In a servo's gear train this compound gear takes a 4:1 step and passes on a 3.4:1 step. It turns on a fixed 1.5 mm steel pin, and rests on the pin's boss, 3.3 mm across, whose top is height zero. A fixed hood 5.6 mm across surrounds the pin up to -2.15 mm. At 7.1 mm stands the shared axis of its two neighbours. The driver there has 8 teeth of module 0.35, shift 0.55, from -3.45 to -1.67 mm, with a large wheel just below. The driven wheel has 27 teeth of module 0.4, shift -0.06, from 3.5 to 6.4 mm; under it is a 5.7 mm pinion that starts at -1.25 mm. A fixed stop is at 6.48 mm. Stall gives 0.086 N m and 53 N on the upper teeth, at up to 900 rpm in grease. Make 100,000 a year.

The driver's teeth lie below the gear's own seat, level with the hood. So the wheel hangs round the hood on a hollow drum, with 0.25 mm of radial room and 0.4 mm over the hood's top. The drum's wall is 0.8 mm.

The wheel has 32 teeth and is 1.4 mm thick, 0.4 mm clear of the rows above and below. The drum is 7.7 mm across, which leaves 0.4 mm beside the neighbour's pinion. A tapered hub then rises to an 8-tooth pinion 3.2 mm long, which ends 0.18 mm under the stop.

With 53 N on module 0.4 teeth, acetal is too weak, so the gear is PA6-GF30. Injection moulding forms drum, hub and both rows of teeth at once. The 1.53 mm bore runs 6.3 mm along the pin, to resist tilting by the two offset tooth loads. A shallow dish under the wheel takes the gates.

The part in FreeCAD (millimetres):

```python
"""Second gear. Its hollow drum covers the hood, and it rests on the hood's boss.
z = 0 is the wheel's underside, 3.05 mm below the boss's top as placed, with END_PLAY under the seat.
G1_Z, G2_Z, G3_Z, HOOD_TOP and HOOD_SEAT are heights over the servo's base; the boss's top is HOOD_SEAT."""

from math import acos, cos, degrees, hypot, pi, radians, sin, sqrt, tan
import FreeCAD as App
import Part
from FreeCAD import Vector

ENTRY = 0.3
SINK_ANGLE = 82
PRESSURE_ANGLE, THINNING = 20, 0.02
WHEEL_2 = (0.35, 32, -0.35, 1.15, 1.0)
PINION_2 = (0.4, 8, 0.28, 0.94, 1.1)
PIN_D = 1.5
PIN_PLAY = 0.03
END_PLAY = 0.02
ROW_GAP = 0.4
BOSS_ROOM = 0.25
G1_Z = 18.55
G1_WHEEL = 0.9
G2_Z, G2_WHEEL, G2_PINION, G2_DISH_R, G2_DISH_H = G1_Z + G1_WHEEL + ROW_GAP, 1.4, 3.2, 4.3, 0.2
G2_DRUM_R, G2_DRUM_H, G2_HUB_FOOT_R, G2_HUB_R = 3.85, 2.2, 2.85, 2.3
G3_Z = G2_Z + G2_WHEEL + ROW_GAP
OUT_FACE = 4.35
G2_HUB = G3_Z + OUT_FACE - G2_Z
HOOD_R = 2.8
HOOD_TOP = 20.75
HOOD_BOSS_R = 1.65
HOOD_SEAT = 22.9


def tip_radius(gear):
    module, count, shift, addendum, _ = gear
    return module * (count / 2 + shift + addendum)


def spline(points):
    curve = Part.BSplineCurve()
    curve.interpolate(points)
    return curve.toShape()


def teeth(z, gear, tooth_at=None, gap_at=None):
    """Involute teeth with fully rounded roots; a tooth or a gap faces the angle given."""
    module, count, shift, _, dedendum = gear
    pressure, step = radians(PRESSURE_ANGLE), 360 / count
    base, tip, root = module * count / 2 * cos(pressure), tip_radius(gear), module * (count / 2 + shift - dedendum)
    involute = lambda angle: tan(angle) - angle
    half = lambda r: degrees((pi / 2 + 2 * shift * tan(pressure) - THINNING) / count + involute(pressure) - involute(acos(min(base / r, 1))))
    point = lambda r, angle: Vector(r * cos(radians(angle)), r * sin(radians(angle)), z)
    heel = root + 0.4 * module
    if heel > base:  # on a wheel, the root's round is tangent to both flanks
        blend = 0
        for _ in range(10):
            blend = base * radians(step / 2 - half(root + blend))
        heel = hypot(base, sqrt((root + blend) ** 2 - base**2) - blend)
    foot = max(base, heel)
    radii = [foot + (tip - foot) * share for share in (0, 0.15, 0.4, 0.7, 1)]
    first = tooth_at if gap_at is None else gap_at + step / 2
    edges = []
    for mid in (first + k * step for k in range(count)):
        if heel < foot:
            edges.append(Part.LineSegment(point(heel, mid - half(foot)), point(foot, mid - half(foot))).toShape())
        edges.append(spline([point(r, mid - half(r)) for r in radii]))
        edges.append(Part.LineSegment(point(tip, mid - half(tip)), point(tip, mid + half(tip))).toShape())
        edges.append(spline([point(r, mid + half(r)) for r in reversed(radii)]))
        if heel < foot:
            edges.append(Part.LineSegment(point(foot, mid + half(foot)), point(heel, mid + half(foot))).toShape())
        edges.append(Part.Arc(point(heel, mid + half(foot)), point(root, mid + step / 2), point(heel, mid + step - half(foot))).toShape())
    return Part.Face(Part.Wire(edges))


seat, hood = HOOD_SEAT + END_PLAY - G2_Z, HOOD_TOP + ROW_GAP - G2_Z
gear = teeth(0, WHEEL_2, tooth_at=0).extrude(Vector(0, 0, G2_WHEEL))
gear = gear.fuse(Part.makeCylinder(G2_DRUM_R, G2_DRUM_H))
gear = gear.fuse(Part.makeCone(G2_HUB_FOOT_R, G2_HUB_R, G2_HUB - G2_DRUM_H, Vector(0, 0, G2_DRUM_H)))
gear = gear.fuse(teeth(G2_HUB, PINION_2, gap_at=0).extrude(Vector(0, 0, G2_PINION))).removeSplitter()
gear = gear.cut(Part.makeCone(G2_DISH_R, G2_DISH_R - G2_DISH_H / 2, G2_DISH_H))  # dish round the gates
gear = gear.cut(Part.makeCylinder(HOOD_R + BOSS_ROOM, hood))
gear = gear.cut(Part.makeCylinder(HOOD_BOSS_R + BOSS_ROOM, seat))
gear = gear.cut(Part.makeCylinder((PIN_D + PIN_PLAY) / 2, G2_HUB + G2_PINION, Vector(0, 0, seat)))
sink_r = PIN_D / 2 + ENTRY
gear = gear.cut(Part.makeCone(sink_r, 0, sink_r / tan(radians(SINK_ANGLE / 2)), Vector(0, 0, seat)))

result = gear.removeSplitter()
Part.show(result)
```
